- Closes the bin for glass offcuts on a hand tool; opened by thumb, and must stay shut when the tool is carried.
- Datum, mm: hinge axis, which runs along x; x from the bin's left wall, y from the axis toward the tool, z up.
- Bin: x 0–23.5; rim z 0.3. Mouth x 1.8–21.7, y 4.2–17.2. The tool's body begins at y 18.7.
- Bin's knuckles: x 4.5–8 and 18.5–22, radius 1.7. They grip a 1.5 mm coiled pin, 16 long.
- Catch: a bead stands 0.55 out from the right wall at z −6.6, y 8.7–16.7, where it meets the tool's side cover.
- It swings 186° and then rests on the bin.
- Free room to the right of the bin: to x 35.
- Dry, glass splinters; 20,000 a year.

The lid needs a hinge, a springy catch and a thumb grip, and moulded ABS gives all three in one piece. One slide forms the catch's barb, and the hinge hole is drilled.

- The plate is 1.4 mm thick, or 1.1 mm under the shallow recess in its top, and covers the mouth, with 0.3 mm left to the tool's body.
- A single knuckle, 10.2 mm long, fits between the bin's two with 0.15 mm at each end. Its 1.8 mm hole turns freely on the pin.
- The catch is a tongue 5 mm wide and about 1 mm thick, with its barb 7.5 mm below the plate. It bends 0.4 mm over the bead: 1.5 × 1 × 0.4/7.5² is about 1% strain, low enough for repeated use in ABS.
- The barb slopes 30° going on and 45° coming off, so it shuts more easily than it opens.
- The plate runs on 8 mm past the bin as a thumb tab, with three grooves.

CAD program (OpenSCAD, mm):

```openscad
// Bin lid, shut, in the tool's coordinates: the brief's datum is at x 25.5, y 32.7, z 24.2, and y here runs away from the tool.

$fn = 96;
eps = 0.01;

DRAFT = 1;
DECK = 24.5;
SEAM = 14;
BIN_X = [25.5, 49];
BIN_Y = 30;
BIN_HINGE = [32.7, 24.2];
KNUCKLE_R = 1.7;
KNUCKLE_X = [30, 33.5, 44, 47.5];
// the bin lid's snap
CATCH_X = BIN_X[1] + 0.7;
CATCH_Y = [18.5, 23.5];
CATCH_Z = 17;
CATCH_T = 1;
BARB = 0.55;

y = BIN_HINGE[0];
z = BIN_HINGE[1];
r = KNUCKLE_R;
x0 = KNUCKLE_X[1] + 0.15;
x1 = KNUCKLE_X[2] - 0.15;
top = z + r;

// A rectangle with rounded corners, extruded up; with taper it narrows toward its top.
// fillet rounds the top edge.
module slab(z0, z1, x0, x1, y0, y1, r, taper, fillet = 0) {
    h = z1 - z0;
    r_top = r - h * tan(taper);
    c = r_top - fillet * tan(45 - taper / 2);
    steps = 24;
    edge = fillet > 0
        ? [for (i = [0 : steps])
            let (a = taper + (90 - taper) * i / steps)
            [c + fillet * cos(a), h - fillet * (1 - sin(a))]]
        : [[r_top, h]];

    hull()
        for (cx = [x0 + r, x1 - r], cy = [y0 + r, y1 - r])
            translate([cx, cy, z0])
                rotate_extrude()
                    polygon(concat([[0, 0], [r, 0]], edge, [[0, h]]));
}

module knuckle() {
    translate([x0, y, z])
        rotate([0, 90, 0])
            cylinder(h = x1 - x0, r = r);
}

module arm() {
    translate([x0, BIN_Y - 1, DECK])
        cube([x1 - x0, y - (BIN_Y - 1), top - DECK]);
}

// the snap: 30 degrees on, 45 off
module snap() {
    x = CATCH_X;
    z = CATCH_Z;
    width = CATCH_Y[1] - CATCH_Y[0];

    intersection() {
        translate([0, CATCH_Y[1], 0])
            rotate([90, 0, 0])
                linear_extrude(height = width)
                    polygon([
                        [x, DECK + eps],
                        [x, z + BARB],
                        [x - BARB, z],
                        [x - BARB, z - 0.2],
                        [x, z - 1.15],
                        [x + 2, z - 1.15],
                        [x + 2, DECK + eps],
                    ]);
        envelope(x, z, width);
    }
}

// Narrows downward from the deck.
module envelope(x, z, width) {
    length = CATCH_T + 0.08 + 2;
    h = DECK - (z - 2);
    inset = h * tan(0.5);

    translate([x + (CATCH_T + 0.08 - 2) / 2, (CATCH_Y[0] + CATCH_Y[1]) / 2, DECK + eps])
        mirror([0, 0, 1])
            linear_extrude(height = h, scale = [1 - 2 * inset / length, 1 - 2 * inset / width])
                square([length, width], center = true);
}

module pin_hole() {
    translate([KNUCKLE_X[1], y, z])
        rotate([0, 90, 0])
            cylinder(h = 11.5, d = 1.8);
}

difference() {
    union() {
        slab(DECK, top, BIN_X[0] + 0.3, 57, SEAM + 0.3, BIN_Y + 0.3, 1.5, DRAFT, fillet = 0.5);
        knuckle();
        arm();
        snap();
    }

    slab(top - 0.3, top + eps, 27.6, 48.6, 15.8, 28.8, 1, -20);

    for (i = [0 : 2]) { // thumb grooves
        x = 51.2 + 2 * i;
        slab(top - 0.4, top + eps, x - 0.35, x + 0.35, 15.5, 29, 0.3, -20);
    }

    pin_hole();
}
```
